Spinning at about 2,650 rpm on a fixed, greased 2 mm h6 pin, this pinion is the fast end of a servo's compound gear and transmits 0.04 N m at stall. A brass wheel 0.8 mm thick is fixed on it from its lower end, z 0, and it drives a 49-tooth wheel (module 0.3, 20°, shift −0.35, centre 9 mm away, z 1.25 to 2.45) at a ratio of 49:11. It stands on a bush whose face is at z −0.05 and carries another pinion's end face at z 2.85, the same level at which a 17.25 mm wheel, 10.75 mm away, begins. The servo maker needs 50,000 a year and cannot grind bores under 3 mm.

Eleven teeth of module 0.3 leave a root circle of 2.76 mm. Round the bore that is a wall of only 0.365 mm, and the teeth run fast, so I use stainless 420, hardened.

The bore is reamed to 2.03 mm before hardening, since it cannot be ground afterwards. The extra clearance on the 2 mm pin allows for movement in the furnace, at the price of some play.

Over the lowest 0.8 mm the teeth are turned down to 3.5 mm and, after hardening, ground. Pressed into a matching toothed hole, they key the brass wheel.

The 4.11 mm tip circle comes within 0.07 mm of the large wheel's, seen from above. The top 0.3 mm is therefore turned down to a 3.2 mm thrust boss. It carries the next pinion, while the full teeth end 0.35 mm below the large wheel.

The model, in CadQuery:

```python
"""First pinion."""

import math
import cadquery as cq


class Gear:
    def __init__(self, module, teeth, angle, shift, backlash):
        self.module = module
        self.teeth = teeth
        self.angle = angle
        self.shift = shift
        self.backlash = backlash


PINION_1 = Gear(0.3, 11, 20, 0.35, 0.02)
WHEEL_1_B = 0.8
PINION_1_L = 2.8
THRUST_D, THRUST_H = 3.2, 0.3  # the first pinion ends in a thrust boss, so its teeth stay under the large 17.25 mm wheel
STUB_1_D = 3.5
EDGE = 0.1
GEAR_BORE, BORE_LEAD = 2.03, 0.15  # too small to grind, so reamed with room for what air-hardening moves it


def pitch_d(gear):
    return gear.module * gear.teeth


def base_d(gear):
    return pitch_d(gear) * math.cos(math.radians(gear.angle))


def tip_d(gear):
    return gear.module * (gear.teeth + 2 + 2 * gear.shift)


def root_d(gear):
    return gear.module * (gear.teeth - 2.5 + 2 * gear.shift)


def polar(radius, angle):
    return radius * math.cos(angle), radius * math.sin(angle)


def half_tooth(gear, radius):
    """Half the angle that an involute tooth spans at this radius."""
    involute = lambda a: math.tan(a) - a
    angle, base = math.radians(gear.angle), base_d(gear) / 2
    thickness = gear.module * (math.pi / 2 + 2 * gear.shift * math.tan(angle)) - gear.backlash
    return thickness / pitch_d(gear) + involute(angle) - involute(math.acos(min(base / radius, 1)))


def flank(gear, tip):
    """Root, foot, middle and tip of one flank, as (radius, angle from the tooth's middle); under the base circle it is radial."""
    root, foot = root_d(gear) / 2, base_d(gear) / 2
    return [(r, half_tooth(gear, r)) for r in (root, foot, (foot + tip / 2) / 2, tip / 2)]


def teeth_section(gear):
    """A spur gear's section, with a tooth on +X."""
    side, step = flank(gear, tip_d(gear)), 2 * math.pi / gear.teeth
    (root, at_root), (top, _) = side[0], side[-1]
    section = cq.Workplane("XY").moveTo(*polar(root, -at_root))
    for k in range(gear.teeth):
        middle = k * step
        _, foot_1, middle_1, tip_1 = [polar(r, middle - half) for r, half in side]
        root_2, foot_2, middle_2, tip_2 = [polar(r, middle + half) for r, half in side]
        section = (
            section.lineTo(*foot_1)
            .threePointArc(middle_1, tip_1)
            .threePointArc(polar(top, middle), tip_2)
            .threePointArc(middle_2, foot_2)
            .lineTo(*root_2)
            .threePointArc(polar(root, middle + step / 2), polar(root, middle + step - at_root))
        )
    return section.close()


def turned(profile):
    """Revolves a profile of (diameter, z) about the Z axis."""
    return cq.Workplane("XZ").polyline([(d / 2, z) for d, z in profile]).close().revolve(360, (0, 0, 0), (0, 1, 0))


def bore(d, length):
    """A through bore with a lead-in at each end."""
    mouth = d + 2 * BORE_LEAD
    return turned([(0, 0), (mouth, 0), (d, BORE_LEAD), (d, length - BORE_LEAD), (mouth, length), (0, length)])


def stub_pinion(gear, length, stub_d, stub_l):
    """A pinion with its stub on z = 0."""
    outside = tip_d(gear) + 1
    return (
        teeth_section(gear)
        .extrude(length)
        .cut(turned([(stub_d - 2 * EDGE, 0), (outside, 0), (outside, stub_l), (stub_d, stub_l), (stub_d, EDGE)]))
        .cut(bore(GEAR_BORE, length))
    )


outside = tip_d(PINION_1) + 1
result = stub_pinion(PINION_1, PINION_1_L, STUB_1_D, WHEEL_1_B).cut(
    turned([(THRUST_D, PINION_1_L), (THRUST_D, PINION_1_L - THRUST_H), (outside, PINION_1_L - THRUST_H), (outside, PINION_1_L)])
)
```
